Buyers of a ball screw axis fit their own stepper motor. This plate closes the bed's end and carries either of two motors, in line with the screw.

Datum: bed end x = 0, motor toward -x; host surface z = 0; centre plane y = 0. Screw axis at z 41.

- NEMA 23: M4 screws on a 47.14 square, pilot 38.1 x 1.6, shaft up to 24 long.
- NEMA 17: 42.3 frame with its own M3 threads on a 31 square, pilot 22 x 2, shaft 24 long.
- The screw's end is at x 17.5; no shaft may touch it. A 20 mm coupling starts at x 2.5.
- Bed end: 42 wide, top at z 22.5; M4 threads at y ±16.5, z 9.5; 3 mm dowels at y ±17.5, z 3.5, standing 3 mm out.
- Torque 0.9 N m, motor up to 1 kg.
- Room: 60 wide, 75 high, clear of the host.
- 1,200 a year, indoors.

Both motors share one axis, so their seats can nest. The larger one lies on the outer face. Inside its bolt pattern a 42.5 mm square recess, 0.8 deep, takes the smaller frame. A 38.15 bore, 2 mm deep from the outer face, centres the large pilot, and a 22.05 through bore centres the small one. Each pilot is held over 0.65 mm.

With 8 mm of plate, a 24 mm shaft ends at x = 16 or 16.8, short of the screw at 17.5.

The plate is milled from 6061-T6 flat bar, with both pilot bores in one set-up so that they agree. The M4 holes are tapped through. The M3 holes are counterbored from the inside, because the small motor brings its own threads.

One dowel hole is round and locates; the other is 0.8 mm longer and only stops rotation. The outline is 54 wide, reaches z = 68 and starts 0.2 mm above the host.

The model, in CadQuery:

```python
"""Motor plate."""

import cadquery as cq

AXIS_Z = 41
EDGE = 0.4                              # chamfer of milled edges
LEAD_IN = 0.4                           # chamfer of the motor bore's inner end
MOUTH = 0.3                             # chamfer of small holes
BREAK = 0.15                            # chamfer of the pilot seats and the M4 counterbores
CLEARANCE = {2.5: 2.7, 3: 3.4, 4: 4.5}
COUNTERBORE = {2.5: 5, 3: 6, 4: 7.5}
END_SCREW_Y, END_SCREW_Z = 16.5, 9.5
DOWEL_D, DOWEL_L = 3, 8                 # ISO 2338; two locate the plate
DOWEL_Y, DOWEL_Z, DOWEL_IN = 17.5, 3.5, 5
DOWEL_HOLE_D = DOWEL_D + 0.02           # sliding, in the plate
DOWEL_OUT = DOWEL_L - DOWEL_IN + 1      # depth of the sliding hole
DOWEL_SLOT = 0.8                        # a plate's second hole is so much longer, and only clocks it
DOWEL_DRILL, DOWEL_RUN_OUT = 2.8, 0.5   # the drilled hole below a reamed one
END_SCREWS = [(side * END_SCREW_Y, END_SCREW_Z) for side in (-1, 1)]
DOWELS = [(side * DOWEL_Y, DOWEL_Z) for side in (-1, 1)]
PLATE_T = 8
PLATE_FOOT_R = 1
PLATE_LIFT = 0.2                        # the plate stays clear of the host
PLATE_SINK = 4.3
MOTOR_PLATE_W, MOTOR_PLATE_R = 54, 2.5
MOTOR_PLATE_H = AXIS_Z + MOTOR_PLATE_W / 2
NEMA23_SQUARE, NEMA23_PILOT, PILOT_DEPTH = 47.14, 38.15, 2      # NEMA 23: pilot 38.1 x 1.6, its recess
NEMA17_SQUARE, NEMA17_SINK = 31, 3.3                            # NEMA 17: M3 on a 31 square
RECESS_W, RECESS_R, RECESS_DEPTH = 42.5, 4.5, 0.8               # NEMA 17: frame 42.3, its recess
MOTOR_BORE = 22.05                                              # NEMA 17: it centres the pilot, 22 x 2


def square(side):
    """The four corners of a bolt square."""
    return [(a * side / 2, b * side / 2) for a, b in ((-1, -1), (1, -1), (1, 1), (-1, 1))]


def outer(depth, z):
    """A workplane that looks along -X, so deep below the plate's outer face."""
    return cq.Workplane(cq.Plane(origin=(depth - PLATE_T, 0, z), xDir=(0, -1, 0), normal=(-1, 0, 0)))


def chamfered_holes(body, place, points, d, depth, size=MOUTH):
    return body.copyWorkplane(place).pushPoints(points).cskHole(d, d + 2 * size, 90, depth)


def screw_holes(body, place, points, d, sink, depth, size=MOUTH):
    """Clearance holes with a counterbore for a cap screw."""
    body = chamfered_holes(body, place, points, COUNTERBORE[d], sink, size)
    return body.copyWorkplane(place).pushPoints(points).hole(CLEARANCE[d], depth)


inner = cq.Workplane("YZ")
inner_axis = cq.Workplane("YZ", origin=(0, 0, AXIS_Z))

plate = (
    cq.Workplane("XY", origin=(-PLATE_T, 0, PLATE_LIFT))
    .box(PLATE_T, MOTOR_PLATE_W, MOTOR_PLATE_H - PLATE_LIFT, centered=(False, True, False))
    .edges("|X and >Z").fillet(MOTOR_PLATE_R)
    .edges("|X and <Z").fillet(PLATE_FOOT_R)
    .faces("|X").edges().chamfer(EDGE)
)

# Motor seats
recess = cq.Sketch().rect(RECESS_W, RECESS_W).vertices().fillet(RECESS_R)
plate = (
    plate.copyWorkplane(outer(0, AXIS_Z))
    .placeSketch(recess).cutBlind(-RECESS_DEPTH)
    .copyWorkplane(outer(RECESS_DEPTH, AXIS_Z))
    .circle(NEMA23_PILOT / 2).cutBlind(-(PILOT_DEPTH - RECESS_DEPTH))
    .edges(cq.selectors.NearestToPointSelector((RECESS_DEPTH - PLATE_T, 0, AXIS_Z))).chamfer(BREAK)
)
plate = chamfered_holes(plate, outer(PILOT_DEPTH, AXIS_Z), [(0, 0)], MOTOR_BORE, PLATE_T, BREAK)
plate = chamfered_holes(plate, outer(0, AXIS_Z), square(NEMA23_SQUARE), 4, PLATE_T)
plate = chamfered_holes(plate, inner_axis, [(0, 0)], MOTOR_BORE, PLATE_T, LEAD_IN)
plate = screw_holes(plate, inner_axis, square(NEMA17_SQUARE), 3, NEMA17_SINK, PLATE_T)

# Screw and dowel holes at the base's end
plate = screw_holes(plate, outer(0, 0), END_SCREWS, 4, PLATE_SINK, PLATE_T, BREAK)
plate = chamfered_holes(plate, inner, [DOWELS[0]], DOWEL_HOLE_D, DOWEL_OUT)
plate = plate.copyWorkplane(inner).pushPoints([DOWELS[0]]).hole(DOWEL_DRILL, DOWEL_OUT + DOWEL_RUN_OUT)

slot_place = (0, DOWEL_Y, DOWEL_Z)
slot = (
    cq.Workplane("YZ", origin=slot_place)
    .slot2D(DOWEL_SLOT + DOWEL_HOLE_D, DOWEL_HOLE_D)
    .extrude(-DOWEL_OUT)
)
slot_mouth = (
    cq.Workplane("YZ", origin=slot_place)
    .slot2D(DOWEL_SLOT + DOWEL_HOLE_D + 2 * MOUTH, DOWEL_HOLE_D + 2 * MOUTH)
    .workplane(offset=-MOUTH)
    .slot2D(DOWEL_SLOT + DOWEL_HOLE_D, DOWEL_HOLE_D)
    .loft(ruled=True)
)
plate = plate.cut(slot).cut(slot_mouth)

result = plate
```
